Please design the side plate of a 23 kg underwater inspection vehicle; we need 200 a year. Two of them form its sides, its feet and its handles. Datum: floor and mid-length, both halves alike.

- Deck, 12 mm thick, z 162 to 174, y ±293; its edge goes 4 mm into your inner face. M5 screws from outside at z 168, y ±76, ±100, ±196, ±228.
- Bottom plate, 12 mm thick, z 4 to 16, y ±264, also 4 mm in. M5 at z 10, y ±160, ±254.
- Thruster brackets on the inner face: M5 at z 118, y ±92, ±108.
- Water jets, 81 mm across, cross the plate at 33° to its length, centred at z 109 and at y ±172 on the inner face, ±149 on the outer. Motor cans reach 12 mm into it at y ±184 to ±211, z 88 to 130.

One gloved hand may lift the whole vehicle. The camera reaches y 340 and must not be what hits a wall. Sea water, sun, knocks. Stay within 800 mm long and 350 mm high.

The plate must be tough and add no weight under water, so it is routed from 15 mm black HDPE, which is slightly lighter than water.

Deck and bottom plate stand in grooves 4 mm deep and 12.6 mm wide, which leave 11 mm of plate behind them. Unplaned 12 mm sheet can measure 12.4 mm and would not go into a groove of 12.2 mm, so the grooves are routed 0.2 mm wider than the sheet in hand measures. The program is set for 12.4 mm; for thinner sheet, enter what it measures as SHEET. The grooves run past the plates' ends, so the cutter's round corners stay clear.

The top is a handle bar, 25 mm high, over a window at most 198 mm long. With 226 N in the middle it sees 226 × 198 / 4 / 1,560 mm³ = 7 MPa. All outline and window edges are rounded by 2 mm for hands and cables.

Pointed shoulders reach y ±353, beyond the camera. At the motor cans' height the lower windows run from about y 120 to 285, round the cans and most of each jet. The leg beside them holds the bracket screws and stands in about a quarter of the jet, covering up to 24 of its 81 mm. That costs thrust, which I accept. Two blind 4 mm holes are drilled in the top edge.

CAD program (CadQuery, mm):

```python
"""Side plate, drawn lying flat: the brief's y runs along X and its z along Y. Its inner face is the upper one."""

import cadquery as cq

PLATE = 12
SIDE_T = 15
SHEET = 12.4  # the most that unplaned 12 mm sheet measures; enter that of the sheet in hand before routing
HOUSING, HOUSING_PLAY, HOUSING_PAST = 4, 0.2, 5  # the deck and the bottom plate stand in grooves of the side plates
DECK_EDGE_Y, BOTTOM_EDGE_Y = 293, 264
EDGE_R = 2
BOTTOM_Z = 4
DECK_Z = 162
BRACKET_Y = 100
DECK_SCREWS_Y = (76, BRACKET_Y, 196, 228)
BOTTOM_SCREWS_Y = (160, 254)
M5_CLEAR = 5.5
RAIL_Z, RAIL_HOLE_Y, RAIL_HOLE_D, RAIL_HOLE_DEPTH = 287, 180, 4, 12
SIDE_OUTLINE = [(72, 308, 40), (114, RAIL_Z, 30), (282, RAIL_Z, 80), (366, 254, 28), (318, 176, 150), (311, 78, 110), (338, 27, 20), (323, 0, 8)]
HANDLE_WINDOW = [(56, 283, 20), (108, 252, 10), (66, 226, 20)]
UPPER_WINDOW = [(186, 259, 12), (284, 259, 26), (312, 230, 12), (290, 204, 12), (176, 204, 12)]
LOWER_WINDOW = [(128, 150, 12), (292, 150, 12), (282, 96, 120), (297, 32, 10), (88, 32, 12), (120, 108, 40)]
MIDDLE_WINDOW = [(70, 150, 12), (78, 108, 30), (48, 32, 12)]
BRACKET_Z, BRACKET_PITCH = 118, 16
SIGNS = (-1, 1)


def flipped(points):
    return [(-x, y, r) for x, y, r in points]


def both_sides(half):
    return half + flipped(half)[::-1]


def rounded(points):
    """A polygon whose corners have the radii given with them."""
    face = cq.Face.makeFromWires(cq.Wire.makePolygon([(x, y, 0) for x, y, _ in points], close=True))
    for x, y, r in points:
        corner = min(face.Vertices(), key=lambda v: (v.Center() - cq.Vector(x, y, 0)).Length)
        face = face.fillet2D(r, [corner])
    return face.outerWire()


BRACKET_SCREWS_Y = [BRACKET_Y + s * BRACKET_PITCH / 2 for s in SIGNS]
SIDE_HOLES = [(s * y, z) for s in SIGNS
              for ys, z in ((DECK_SCREWS_Y, DECK_Z + PLATE / 2), (BOTTOM_SCREWS_Y, BOTTOM_Z + PLATE / 2), (BRACKET_SCREWS_Y, BRACKET_Z)) for y in ys]


def housings():
    width = SHEET + HOUSING_PLAY
    grooves = cq.Workplane("XY")
    for z, y in ((DECK_Z, DECK_EDGE_Y), (BOTTOM_Z, BOTTOM_EDGE_Y)):
        groove = (
            cq.Workplane("XY", origin=(0, z + PLATE / 2, SIDE_T))
            .slot2D(2 * (y + HOUSING_PAST) + width, width)
            .extrude(-HOUSING)
        )
        grooves = grooves.add(groove)
    return grooves.combine()


def rail_hole(y):
    """A blind hole from the upper edge, with the cone of the drill's tip."""
    r = RAIL_HOLE_D / 2
    return (
        cq.Workplane("XY", origin=(y, RAIL_Z, SIDE_T / 2))
        .polyline([(0, 0.6), (r, 0.6), (r, -RAIL_HOLE_DEPTH), (0, -RAIL_HOLE_DEPTH - 0.3 * RAIL_HOLE_D)])
        .close()
        .revolve(360, (0, 0, 0), (0, 1, 0))
    )


outlines = [both_sides(SIDE_OUTLINE), both_sides(HANDLE_WINDOW), both_sides(MIDDLE_WINDOW),
            UPPER_WINDOW, flipped(UPPER_WINDOW), LOWER_WINDOW, flipped(LOWER_WINDOW)]

plate = (
    cq.Workplane("XY")
    .newObject([rounded(points) for points in outlines])
    .toPending()
    .extrude(SIDE_T)
    .faces("|Z")
    .edges()
    .fillet(EDGE_R)
)
plate = plate.cut(housings())
plate = plate.cut(cq.Workplane("XY").pushPoints(SIDE_HOLES).circle(M5_CLEAR / 2).extrude(SIDE_T))
for s in SIGNS:
    plate = plate.cut(rail_hole(s * RAIL_HOLE_Y))

result = plate
```
